- Outer ring of a drone motor's bell: closes the magnetic circuit behind the magnets and holds them against spin.
- Datum: the underside of the bell cap's rim, measured downward.
- The cap's aluminium spigot is 16.82 ± 0.007 mm across and 1.5 mm long, and hollow, with a 15.3 mm bore; the rim above it is 18.6 mm across.
- Twelve magnets, 0.115 g each, are bonded inside at 8.375 mm outer radius, from 1.5 to 5.5 mm down.
- A soft bumper on the arm stands 7.1 mm down.
- Speed: 48,000 rpm loaded.
- Open to grass and damp air. 8,000 a year.

Flux from each magnet has to turn and run round to its neighbours, so the ring must be magnetic: mild steel S235, turned from tube and painted black against rust. The bore is masked, since even a thin coat would spoil the press fit; the magnets' epoxy is spread over the steel left bare there.

The wall is 0.9 mm, flush with the cap's rim. I estimate about 1.7 T in it, close to where this steel saturates, so a thinner wall would waste magnet. The ring is 6.2 mm long, covering the magnets with 0.7 mm to spare below and staying 0.9 mm off the bumper.

Spin is mild. Each magnet pulls outward with about 23 N, which with the ring's own mass makes under 25 MPa of hoop stress.

The press fit is harder on it. The bore is 16.80 mm, 0.02 mm tight on the spigot, for an estimated 124 MPa (the spigot's thin wall alone would bring about 60, but the cap's spokes just above stiffen it); the tightest pair reaches 211 of 235, cold and at rest. That is why the bore is held to ±0.007 mm. In flight, spin adds up to 16 MPa at the spigot. Aluminium also grows more than steel, so a bell 50 K warmer is 0.01 mm tighter, which adds about 60 MPa. The tightest pairs then yield, but by less than 0.01 mm, and once cool they still grip harder than an average pair. A small chamfer breaks the lower outer edge.

The model, in build123d:

```python
"""Flux ring. Z rises from the motor's mounting face; the underside of the cap's rim is at RING_TOP."""

from build123d import *

LEAD_IN = 0.15
BELL_D = 18.6
BELL_WALL = 0.9
BELL_Z = 2.9
RING_TOP = 9.1
RING_BORE = BELL_D - 2 * BELL_WALL  # this wall carries the magnets' flux at under 1.7 T


def tube(outside, inside, z0, z1):
    with BuildPart() as ring:
        with BuildSketch(Plane.XY.offset(z0)):
            Circle(outside / 2)
            Circle(inside / 2, mode=Mode.SUBTRACT)
        extrude(amount=z1 - z0)
    return ring.part


with BuildPart() as ring:
    add(tube(BELL_D, RING_BORE, BELL_Z, RING_TOP))
    chamfer(ring.edges().group_by(Axis.Z)[0].sort_by(SortBy.RADIUS)[-1], LEAD_IN)

result = ring.part
```
